The belly of a toy quadcopter has a battery bay that a child opens by hand, and the camera hangs from whatever closes it. Heights are from the belly's face, lengths from the craft's centre, rear positive. The opening is 27.4 mm wide and runs from -23.4 to 24.3 mm. Its front wall ends 0.9 mm up, in an edge that slopes down toward the front by 15 degrees. Round seats of 1.4 mm radius lie at -21 mm, 2.3 mm up, between 14.6 and 16.8 mm to each side; they are open to the rear over a 0.7 mm lip, and leave a pin free to rise over it. Two ribs in the bay, 10.5 to 11.4 mm to each side and with their feet 4.5 mm up, reach over the hinge line to keep the door's lugs down. A sill behind the bay has its edge at 28 mm and its top 3.4 mm up, with 12 mm of height free above. Two stops at the bay's rear end, 6.8 mm to each side and 1.5 mm up, let the door go 0.6 degrees past flush. The 20 mm wide cell's underside is 3.1 mm up and rests on a 3 mm foam pad pressing with about 3 N. The 8 g camera has two 2.2 mm pegs on the centreline at -6 and 12 mm, and 5 mm wide hooks at 8.2 mm on both sides. It must open by 75 degrees; 100,000 a year.

One ABS moulding does the work of panel, hinge and latch, with no loose parts for a child to lose. The panel is 1 mm thick and 26.9 mm wide, 0.25 mm clear on each side.

Pins of 2.6 mm on two front lugs snap into the seats. Small heels on the lugs meet the bay's front wall at 75 degrees, so the door stops there and not on the camera.

The latch is an upright U, 11 mm wide and 1.2 mm thick, whose barb bites 0.8 mm over the sill. A plain upright would be only 2.6 mm long from panel to barb, far too short to bend that far every flight; in the U both legs share it. The outer leg hangs 1.6 mm below the belly as a finger tab.

Two ribs, 3.8 mm high over the outer face, stiffen the panel against the foam and give the camera's hooks an edge. Notches beside them let the hooks through, and two 2.4 mm holes take the pegs.

CAD program (build123d, mm):

```python
"""Battery door, shut. Heights (z) are from the seam between the craft's shells, 9.6 above the belly's face."""

import math
from build123d import *

WALL = 1.0
BELLY = -9.6
BAY_W = 27.4
BAY_FRONT = -23.4
BAY_REAR = 24.3
FRONT_LAND = -8.7
DOOR_GAP = 0.25
DOOR_OPEN = 75
DOOR_RIB_X = 10.3
DOOR_RIB_T = 1.1
DOOR_RIB_H = 3.8
HEEL_H = 1.3
HEEL_L = 3
HINGE_Y = -21
HINGE_R = 2.2
PIN_D = 2.6
PIN_END = 16.6
HINGE_Z = BELLY + HINGE_R
LUG_FLAT_W, LUG_FLAT_DEPTH = 1.8, 0.5  # sinks the gate on one lug, beside the rib that keeps the lug down
LATCH_W, LATCH_T, LATCH_GAP, LATCH_Y, LATCH_TOP, LATCH_SILL, LATCH_SILL_Y, LATCH_BITE = 11, 1.2, 1.6, 25.2, 1.6, -6.2, 28, 0.8
LATCH_BARB = LATCH_SILL + 0.2  # the barb clears its sill with the door on its stops, and the foam pushes it down again
CLIP_Y = 8.2
CLIP_W = 5
CAMERA_PEGS, CAMERA_PEG_D = (-6, 12), 2.2


def slab(x0, x1, y0, y1, z0, z1, draft=0):
    """A rib, tab or pocket of that plan at z0, widening by its draft toward z1."""
    grow = 2 * abs(z1 - z0) * math.tan(math.radians(draft))
    with BuildPart() as part:
        for z, more in ((z0, 0), (z1, grow)):
            with BuildSketch(Plane.XY.offset(z)):
                with Locations(((x0 + x1) / 2, (y0 + y1) / 2)):
                    Rectangle(abs(x1 - x0) + more, abs(y1 - y0) + more)
            if not draft:
                extrude(amount=z1 - z0)
                break
        else:
            loft(ruled=True)
    return part.part


LATCH_KNEE = LATCH_TOP - LATCH_T - LATCH_GAP / 2
DOOR_FRONT = BAY_FRONT + 0.7
HEEL_Y = HINGE_Y + (HINGE_Z - FRONT_LAND) * math.sin(math.radians(DOOR_OPEN)) - (HINGE_Y - BAY_FRONT) * math.cos(math.radians(DOOR_OPEN))

half, inner, rear = BAY_W / 2 - DOOR_GAP, BELLY + WALL, BAY_REAR - DOOR_GAP - 0.15
with BuildPart() as door:
    with BuildSketch(Plane.YZ):
        with Locations((HINGE_Y, HINGE_Z)):
            Circle(HINGE_R)
            Rectangle(rear - HINGE_Y, HINGE_R, align=(Align.MIN, Align.MAX))
        with Locations((DOOR_FRONT, BELLY)):
            Rectangle(rear - DOOR_FRONT, WALL, align=(Align.MIN, Align.MIN), mode=Mode.INTERSECT)
    extrude(amount=half, both=True)
    with BuildSketch(Plane.YZ.offset(half)):
        with Locations((HINGE_Y, HINGE_Z)):
            Circle(HINGE_R)
            Rectangle(HINGE_R, HINGE_R, align=(Align.MIN, Align.MAX))
        Polygon((HEEL_Y, BELLY - HEEL_H), (HEEL_Y + 1, BELLY - HEEL_H), (HEEL_Y + HEEL_L, BELLY), (HEEL_Y, BELLY), align=None)  # the heel
    lug = extrude(amount=DOOR_RIB_X - half)
    with BuildSketch(Plane.YZ.offset(DOOR_RIB_X)):  # stiffens the door and carries the camera's clip
        top = BELLY + DOOR_RIB_H
        Polygon((HINGE_Y, BELLY), (BAY_REAR - 3, BELLY), (BAY_REAR - 3, inner), (CLIP_Y + CLIP_W / 2 + 1, top), (HINGE_Y, top), align=None)
    rib = extrude(amount=DOOR_RIB_T)
    with BuildSketch(Plane.YZ.offset(half)):
        with Locations((HINGE_Y, HINGE_Z)):
            Circle(PIN_D / 2)
    pin = extrude(amount=PIN_END - half)
    mirror([lug, rib, pin], about=Plane.YZ)
    add(slab(half - LUG_FLAT_W, half, BAY_FRONT, HINGE_Y - HINGE_R + LUG_FLAT_DEPTH, BELLY, HINGE_Z + HINGE_R), mode=Mode.SUBTRACT)
    with BuildSketch(Plane.YZ):  # the latch
        with BuildLine():
            near, far, spread, tab = LATCH_GAP / 2, LATCH_GAP / 2 + LATCH_T, 0.3, BELLY - 1.6
            ThreePointArc((LATCH_Y - far, LATCH_KNEE), (LATCH_Y, LATCH_TOP), (LATCH_Y + far, LATCH_KNEE))
            Polyline((LATCH_Y + far, LATCH_KNEE), (LATCH_Y + far + 0.1, LATCH_BARB + 3.2), (LATCH_SILL_Y + LATCH_BITE, LATCH_BARB + 0.5), (LATCH_SILL_Y + LATCH_BITE, LATCH_BARB),
                     (LATCH_Y + far + spread + 0.1, LATCH_BARB), (LATCH_Y + far + spread, tab), (LATCH_Y + near + spread + 0.05, tab), (LATCH_Y + near, LATCH_KNEE))
            ThreePointArc((LATCH_Y + near, LATCH_KNEE), (LATCH_Y, LATCH_TOP - LATCH_T), (LATCH_Y - near, LATCH_KNEE))
            Polyline((LATCH_Y - near, LATCH_KNEE), (LATCH_Y - near - spread, BELLY), (LATCH_Y - far - spread, BELLY), (LATCH_Y - far, LATCH_KNEE))
        make_face()
    extrude(amount=LATCH_W / 2, both=True)
    for way in (1, -1):  # for the camera's clips and pegs
        add(slab(way * (DOOR_RIB_X + DOOR_RIB_T), way * BAY_W, CLIP_Y - CLIP_W / 2 - 0.3, CLIP_Y + CLIP_W / 2 + 0.3, BELLY - 1, inner + 1), mode=Mode.SUBTRACT)
    with Locations(*[(0, y, inner) for y in CAMERA_PEGS]):
        Hole(CAMERA_PEG_D / 2 + 0.1, 2 * WALL)

result = door.part
```
